- Sits on a small brushed motor and drives a crown gear at right angles to it.
- Motor shaft: 2 mm, knurled, 9.5 mm long from the motor's face. The pinion must hold on it without slipping.
- Crown gear: 38 face teeth, module 0.5, 20°, for a reduction of 4.75. They lie 7 to 8.2 mm from the motor's face.
- The crown's disc is 2.75 mm from the motor's axis, and its tooth tops come to 1.65 mm.
- Torque up to 2.6 mN m, speed up to 12,300 rpm, both directions. Grease at assembly only.
- The motor is pushed in by hand, so its depth may vary by some tenths of a millimetre.
- 2,000 pieces a year.

The reduction fixes 8 teeth, and at module 0.5 that is a very small gear round a 2 mm shaft. A profile shift of +0.4 solves two problems. It limits undercut, and it raises the root radius to 1.58 mm, which leaves nearly 0.6 mm of wall over the bore. Without it the wall would be under 0.4 mm.

The addendum is cut to 0.85 of the module. The tips then reach 2.63 mm and pass the crown's disc with 0.12 mm to spare.

The pinion is 4.5 mm long and sits from 4.8 to 9.3 mm on the shaft. The crown's teeth need only 1.2 mm of that, so the motor's depth doesn't matter, and the rest of the length grips the shaft. The bore is 1.98 mm, a light press on the knurl, with a lead-in at each end.

Moulded acetal is quiet at this speed and needs little grease. The tooth force is 2.6 / 2 = 1.3 N.

The part in CadQuery (millimetres):

```python
"""Motor pinion. Pressed on the knurl of the motor's shaft.

z = 0 is its end toward the motor, 4.8 mm from the motor's face; +Z points away from the motor.
"""

import math
import cadquery as cq

KNURL_GRIP = 0.02
MODULE, PRESSURE, SHIFT, DEDENDUM, ROOT_ROUND, BACKLASH = 0.5, 20, 0.4, 1.25, 0.27, 0.04
MOTOR_TEETH = 8
MOTOR_SHAFT_D = 2
MOTOR_PINION_L = 4.5
MOTOR_ADDENDUM = 0.85


def half_tooth(teeth, shift, r):
    """Half the angle that an involute tooth takes at the radius r, without backlash."""
    alpha = math.radians(PRESSURE)
    at = math.acos(min(MODULE * teeth / 2 * math.cos(alpha) / r, 1))
    return (math.pi / 2 + 2 * shift * math.tan(alpha)) / teeth + math.tan(alpha) - alpha - math.tan(at) + at


def gear(teeth, addendum):
    """Outline of an involute pinion with round roots and a gap on +X."""
    pitch = MODULE * teeth / 2
    tip, root = pitch + MODULE * (SHIFT + addendum), pitch + MODULE * (SHIFT - DEDENDUM)
    foot = max(root + ROOT_ROUND, pitch * math.cos(math.radians(PRESSURE)))
    middle = (foot + tip) / 2

    def point(k, r, side):
        angle = 2 * math.pi * (k + 0.5) / teeth + side * (half_tooth(teeth, SHIFT, r) - BACKLASH / 2 / pitch)
        return r * math.cos(angle), r * math.sin(angle)

    outline = cq.Workplane("XY").moveTo(*point(0, foot, -1))
    for k in range(teeth):
        outline = (
            outline.threePointArc(point(k, middle, -1), point(k, tip, -1))
            .lineTo(*point(k, tip, 1))
            .threePointArc(point(k, middle, 1), point(k, foot, 1))
            .threePointArc(point(k + 0.5, root, 0), point(k + 1, foot, -1))
        )
    return outline.close()


def bore(d, length, lead=0.2):
    """A bore with a lead-in at each end."""
    return (
        cq.Workplane("XZ")
        .polyline([(0, 0), (d / 2 + lead, 0), (d / 2, lead), (d / 2, length - lead), (d / 2 + lead, length), (0, length)])
        .close()
        .revolve(360, (0, 0, 0), (0, 1, 0))
    )


pinion = gear(MOTOR_TEETH, MOTOR_ADDENDUM).extrude(MOTOR_PINION_L)
pinion = pinion.cut(bore(MOTOR_SHAFT_D - KNURL_GRIP, MOTOR_PINION_L, 0.15))

result = pinion
```
